Each post of a robot platform needs a foot that spreads its load on a concrete floor and holds it there.

Requirements, measured from the post's centre:
- The post is a mild steel tube, 70 mm square with 8 mm corner radii. It is welded shut at the top, and the foot closes its lower end.
- One M12 floor anchor holds each foot. It is drilled and tightened from above with the platform in place, and the platform's deck ends flush with the post's outer face.
- The foot may stick out up to 75 mm beyond that face, on one side only.
- The anchor takes up to 1 kN sideways and 1 kN upward when the robot hits an end stop.
- 800 feet a year, for indoor use.

The anchor must be reached past the deck's edge, so the foot is a tongue that runs out on one side of the post. It is as wide as the post, 70 mm, and 125 mm long, so it sticks out 55 mm.

The anchor's 14 mm hole lies 65 mm from the post's centre. That is 30 mm clear of the post's face, enough for a socket on an M12 nut, and 25 mm from the plate's end.

An upward pull of 1 kN bends the tongue at the post's face with 1,000 × 30 = 30 N·m. In S235 plate 6.35 mm thick, that is 30,000 / (70 × 6.35² / 6) = 64 MPa.

Laser cutting gives outline and holes in one pass. The second hole, 8 mm, lies under the middle of the post and lets hot air out while the foot closes the tube.

The model, in CadQuery:

```python
"""Foot plate. From the middle of its post."""

import cadquery as cq

RAIL, RAIL_WALL = 70, 4
VENT = 8  # hole under the post, lets hot air out during welding
TAB_LENGTH, TAB_T, ANCHOR_D = 125, 6.35, 14


result = (
    cq.Workplane("XY")
    .center(0, (TAB_LENGTH - RAIL) / 2)
    .rect(RAIL, TAB_LENGTH)
    .extrude(TAB_T)
    .edges("|Z")
    .fillet(2 * RAIL_WALL)
    .faces(">Z")
    .workplane(origin=(0, 0, 0))
    .hole(VENT)
    .pushPoints([(0, TAB_LENGTH - RAIL / 2 - 25)])
    .hole(ANCHOR_D)
)
```
